Two swivel casters carry the tail of a floor cleaning robot. This part hangs them under its deck. Datum: the deck's underside, midway between the casters; x to the rear, y to the right, z up.

- Casters: plates bear upward at z -72, centred at x 0, y ±188, each with four M6 screws on 60 (x) × 48 (y) mm, put in from below.
- Frame: four M6 bolts from below pass through the deck into tapped feet, at x -26 and +6, y ±243.
- Two skirt screws at x 39, y ±100 are driven from below and need a way 18 mm wide.
- A cleaning head moves ahead of x -60.
- Load: up to 350 N upward on either caster, when someone leans on the full machine.
- Wet floors; hands reach under it in service.
- 300 a year.

The casters sit 72 mm below the deck and 55 mm inboard of their bolts, so the part is a bridge. One 3 mm S235 sheet, laser-cut and bent to a hat 80 mm wide, makes it without welding. Its flanges lie under the deck at the bolts, and its floor takes clinch nuts for the caster screws.

The span sees 350 × 0.055 = 19 N m. Two windows, 44 × 124, lighten the floor. The flat strips left beside them would see over 300 MPa and yield, so the front edge is turned up into a lip 30 mm high. With it they see about 27 MPa, and the plain floor beyond its ends 79. The lip stands at x -46, clear of the cleaning head.

Two round notches in the rear edge let a key up to the skirt's screws. Left sharp from the laser, the span's long edges, along the lip's top and the floor's rear, could cut the hands below, so they are broken by 0.3 mm. The beam is powder coated against the wet.

CAD program (CadQuery, mm):

```python
"""Caster beam. Here z = 0 is the ground, 172 mm below the deck's underside; x and y start from the brief's datum."""

import cadquery as cq

SIDES = (-1, 1)  # left, right
CLEAR = {3: 3.4, 4: 4.5, 5: 5.5, 6: 6.6, 8: 9}  # clearance holes, ISO 273 medium
CLINCH_HOLE = {4: 5.4, 5: 6.4, 6: 8.7}  # for self-clinching nuts
EDGE_BREAK = 0.3  # on the cut edges of long pieces that a hand meets under the robot
HALF = 292
TAIL_X = 420
DECK_Z = 175
SKIRT_BRACKETS, SKIRT_SCREW_IN = [(x, s * HALF) for x in (200, 272) for s in SIDES] + [(TAIL_X, s * 100) for s in SIDES], 43
DECK_T = 3
CASTER_X = 338
CASTER_Y = 188
CASTER_H = 100
CASTER_HOLES = (60, 48)
BEAM_W, BEAM_Y, BEAM_LIP, KEY_NOTCH_D = 80, (228, 266), 30, 18
BEAM_BOLTS = [(CASTER_X + dx, s * 243) for dx in (-26, 6) for s in SIDES]
UNDER_DECK = DECK_Z - DECK_T
FROM_LEFT = "XZ"  # sketches on it read (x, z)
FROM_TAIL = "YZ"  # sketches on it read (y, z)


def drill(d, spots, z):
    """Cutters for holes through a sheet whose underside is at z."""
    return cq.Workplane("XY", origin=(0, 0, z)).pushPoints(spots).circle(d / 2).extrude(DECK_T)


def caster_holes():
    return [(i * CASTER_HOLES[0] / 2, j * CASTER_HOLES[1] / 2) for i in SIDES for j in SIDES]


def beam_windows():
    return (
        cq.Workplane("XY", origin=(0, 0, CASTER_H))
        .pushPoints([(-4, s * 74) for s in SIDES])
        .rect(44, 124)
        .extrude(DECK_T)
        .edges("|Z")
        .fillet(12)
    )


def beam_notches():
    """The way to the skirt's screws."""
    return [(x - SKIRT_SCREW_IN - CASTER_X, y) for x, y in SKIRT_BRACKETS if x == TAIL_X]


web, tip = BEAM_Y
half = [
    (-web, CASTER_H),
    (-web, UNDER_DECK - DECK_T),
    (-tip, UNDER_DECK - DECK_T),
    (-tip, UNDER_DECK),
    (-web + DECK_T, UNDER_DECK),
    (-web + DECK_T, CASTER_H + DECK_T),
]
beam = (
    cq.Workplane(FROM_TAIL)
    .polyline(half + [(-y, z) for y, z in reversed(half)])
    .close()
    .extrude(BEAM_W / 2, both=True)
)
# inside of the bends, then outside
beam = (
    beam.edges("|X")
    .filter(lambda e: abs(e.Center().y) < tip - 1 and CASTER_H + 1 < e.Center().z < UNDER_DECK - 1)
    .fillet(DECK_T)
)
beam = (
    beam.edges("|X")
    .edges(">Z or <Z")
    .filter(lambda e: abs(e.Center().y) < tip - 1)
    .fillet(2 * DECK_T)
)

# a lip stiffens the span between the casters
front = -BEAM_W / 2 - 2 * DECK_T
rear, top = BEAM_W / 2, CASTER_H + BEAM_LIP  # the span's long edges lie at its rear and on top of the lip
lip = (
    cq.Workplane(FROM_LEFT)
    .polyline([
        (front, top),
        (front, CASTER_H),
        (0, CASTER_H),
        (0, CASTER_H + DECK_T),
        (front + DECK_T, CASTER_H + DECK_T),
        (front + DECK_T, top),
    ])
    .close()
    .extrude(web - 4 * DECK_T, both=True)
    .edges(cq.selectors.NearestToPointSelector((front + DECK_T, 0, CASTER_H + DECK_T)))
    .fillet(DECK_T)
    .edges(cq.selectors.NearestToPointSelector((front, 0, CASTER_H)))
    .fillet(2 * DECK_T)
)
beam = (
    beam.union(lip)
    .edges("|Y")
    .filter(lambda e: abs(e.Center().x - rear) < 0.01 or abs(e.Center().z - top) < 0.01)
    .chamfer(EDGE_BREAK)
)

beam = (
    beam.cut(beam_windows())
    .cut(drill(CLEAR[6], [(x - CASTER_X, y) for x, y in BEAM_BOLTS], UNDER_DECK - DECK_T))
    .cut(drill(CLINCH_HOLE[6], [(x, y + s * CASTER_Y) for x, y in caster_holes() for s in SIDES], CASTER_H))
    .cut(drill(KEY_NOTCH_D, beam_notches(), CASTER_H))
)

result = beam
```
